Heights run up from the lower bearing's underside: this servo part turns 94 degrees each way on two 6 x 10 x 3 mm ball bearings, the lower one on a fixed 6 mm spigot and the upper one held by the case from 8.3 to 11.3, and carries 1.2 N m from a hardened 13-tooth pinion (module 0.4, shift +0.4, 11.0 mm away, teeth from 1.9 to 6.0) to a horn. The horn has a 25-tooth, 5.9 mm socket from 12.5 to 16.0 and an M3 screw reaching 4 mm into the shaft; a 14.7 mm wheel turns above the pinion from 6.0 to 8.0, and the case is 17.8 mm wide inside. It also holds a 2 mm stop pin at radius 6.2, from 3.5 to 8.0, and a sensor coupler, 6 mm across with flats at 4.6, from 3.3 to 4.8, in 20,000 servos a year.

Gear, bearing recess, shaft and spline sit on one axis and pass on 1.2 N m, so I make them in one piece. At 20,000 a year, metal injection moulding forms nearly all of it at once. The M3 hole is then tapped, the teeth are case-hardened, and both bearing seats are ground.

The centre distance gives 42 teeth, 17.2 mm across, which leaves about 0.3 mm a side in the case. They are 3.8 mm wide. Below them, where the pinion has no teeth, a plain skirt surrounds the lower bearing.

The collar is 6.8 mm across and passes the neighbouring wheel by 0.24 mm. It ends 0.15 mm under the upper bearing, as end play.

The stop pin's hole lies under a tooth, not a gap, and opposite the pinion at mid-travel, where no tooth ever meshes.

The weakest shaft section, 5.3 mm at the spline's root with an M3 thread inside, sees about 46 MPa in torsion.

CAD program (CadQuery, mm):

```python
"""Output gear. Its origin lies 0.1 above the lower bearing's underside.

The constants that end in _Z or _TOP are heights above the servo's underside, which lies 26.5 below the lower bearing's.
"""

import math
import cadquery as cq

LEAD_IN = 0.3
BACKLASH = 0.015
PRESSURE = 20
WHEEL_SHIFT = -0.45                         # more than the pinions gain, so that the teeth run free on moulded centres
ROOT_FILLET = 0.4                           # in modules
MODULE, TEETH = 0.4, 42
GEAR_EDGE = 0.1
BEARING_D = 10
BEARING_H = 3
BEARING_RELIEF = 8.8
RELIEF_H = 0.2
LOW_BEARING_Z = 26.5
UP_BEARING_Z = 34.8
JOURNAL_D = 5.99
OUT_PLAY = 0.15
GEAR_SEAT = BEARING_D - 0.01
OUT_Z, SKIRT_D, SKIRT_H, OUT_FACE, COLLAR_D, JOURNAL_TOP = 26.6, 15.4, 1.7, 3.8, 6.8, 38.6
OUT_BORE, OUT_TAP_L, COLLAR_FILLET = 2.5, 6, 0.5
SPLINE_TEETH, SPLINE_D, SPLINE_ROOT = 25, 5.9, 5.3              # the standard 25-tooth servo spline
STOP_R = 6.2
STOP_D = 2
STOP_Z = 30
STOP_PRESS = 0.02
COUPLER_D = 6
COUPLER_FLATS = 4.6
COUPLER_T = 1.5
COUPLER_Z = 29.8
HORN_T = 2
HORN_TOP = 44.5
M3 = 3
SHAFT_TOP = HORN_TOP - HORN_T


def polar(r, angle):
    return r * math.cos(angle), r * math.sin(angle)


def half_tooth(r):
    """Half the angle that an involute tooth takes up at radius r."""
    alpha = math.radians(PRESSURE)
    base = MODULE * TEETH / 2 * math.cos(alpha)
    at_r = math.acos(min(base / r, 1))
    thick = math.pi / 2 + 2 * WHEEL_SHIFT * math.tan(alpha) - BACKLASH / MODULE
    return thick / TEETH + math.tan(alpha) - alpha - math.tan(at_r) + at_r


def gear_outline(z):
    """A spur gear's outline, with a tooth on +x and a fillet at each root."""
    tip = MODULE * (TEETH + 2 + 2 * WHEEL_SHIFT) / 2
    root = MODULE * (TEETH - 2.5 + 2 * WHEEL_SHIFT) / 2
    pitch = 2 * math.pi / TEETH
    round_r = ROOT_FILLET * MODULE
    blend = root + round_r
    foot = MODULE * TEETH / 2 * math.cos(math.radians(PRESSURE))
    middle = (foot + tip) / 2
    at_foot, at_middle, at_tip = half_tooth(foot), half_tooth(middle), half_tooth(tip)
    at_root = at_foot + round_r / blend
    wire = cq.Workplane("XY", origin=(0, 0, z)).moveTo(*polar(blend, -at_foot))
    for k in range(TEETH):
        a = k * pitch
        wire = (
            wire.lineTo(*polar(foot, a - at_foot))
            .threePointArc(polar(middle, a - at_middle), polar(tip, a - at_tip))
            .threePointArc(polar(tip, a), polar(tip, a + at_tip))
            .threePointArc(polar(middle, a + at_middle), polar(foot, a + at_foot))
            .lineTo(*polar(blend, a + at_foot))
            .tangentArcPoint(polar(root, a + at_root), relative=False)
            .threePointArc(polar(root, a + pitch / 2), polar(root, a + pitch - at_root))
            .tangentArcPoint(polar(blend, a + pitch - at_foot), relative=False)
        )
    return wire.close()


def spline_points():
    """The 25-tooth serration, with a tooth on +x."""
    pitch = 2 * math.pi / SPLINE_TEETH
    steps = [(-0.4, SPLINE_ROOT), (-0.1, SPLINE_D), (0.1, SPLINE_D), (0.4, SPLINE_ROOT)]
    return [polar(d / 2, (k + step) * pitch) for k in range(SPLINE_TEETH) for step, d in steps]


def turned(points, x=0):
    """(diameter, z) points revolved about the upright axis at x."""
    return (
        cq.Workplane("XZ", origin=(x, 0, 0))
        .polyline([(d / 2, z) for d, z in points])
        .close()
        .revolve(360, (0, 0, 0), (0, 1, 0))
    )


gear_top, seat, journal = SKIRT_H + OUT_FACE, LOW_BEARING_Z + BEARING_H - OUT_Z, JOURNAL_TOP - OUT_Z
collar, top = UP_BEARING_Z - OUT_PLAY - OUT_Z, SHAFT_TOP - OUT_Z

spline = (
    cq.Workplane("XY", origin=(0, 0, journal))
    .polyline(spline_points())
    .close()
    .extrude(top - journal)
    .intersect(turned([(0, journal), (SPLINE_D + 1, journal), (SPLINE_D + 1, top - LEAD_IN - 0.5),
                       (SPLINE_D - 2 * LEAD_IN - 0.1, top + 0.05), (0, top + 0.05)]))
)
body = turned([(0, 0), (SKIRT_D, 0), (SKIRT_D, SKIRT_H), (COLLAR_D, SKIRT_H), (COLLAR_D, collar), (JOURNAL_D, collar),
               (JOURNAL_D, journal), (0, journal)])
body = body.union(spline).union(gear_outline(SKIRT_H).extrude(gear_top - SKIRT_H))
body = (
    body.edges("%CIRCLE")
    .filter(lambda e: abs(e.radius() - COLLAR_D / 2) < 0.01 and abs(e.Center().z - gear_top) < 0.01)
    .fillet(COLLAR_FILLET)
)

# recess for the lower bearing, with a shoulder for the outer ring only, and the coupler's pocket
recess = turned([(0, 0), (BEARING_D + 2 * RELIEF_H, 0), (GEAR_SEAT, RELIEF_H), (GEAR_SEAT, seat), (BEARING_RELIEF, seat),
                 (BEARING_RELIEF - 2 * RELIEF_H, seat + RELIEF_H), (0, seat + RELIEF_H)])
pocket_h = COUPLER_Z + COUPLER_T - OUT_Z - seat
pocket = (
    cq.Workplane("XY", origin=(0, 0, seat))
    .circle(COUPLER_D / 2)
    .extrude(pocket_h)
    .intersect(cq.Workplane("XY", origin=(0, 0, seat)).rect(COUPLER_D + 1, COUPLER_FLATS).extrude(pocket_h))
)
body = body.cut(recess).cut(pocket)

# blind hole for the knurled stop pin
hole = STOP_D - STOP_PRESS
body = body.cut(turned([(0, STOP_Z - OUT_Z), (hole, STOP_Z - OUT_Z), (hole, gear_top - GEAR_EDGE),
                        (hole + 2 * GEAR_EDGE, gear_top), (0, gear_top)], STOP_R))

result = (
    body.faces(">Z").workplane(origin=(0, 0, 0)).hole(OUT_BORE)
    .faces(">Z").workplane(origin=(0, 0, 0)).hole(M3, OUT_TAP_L)
)
```
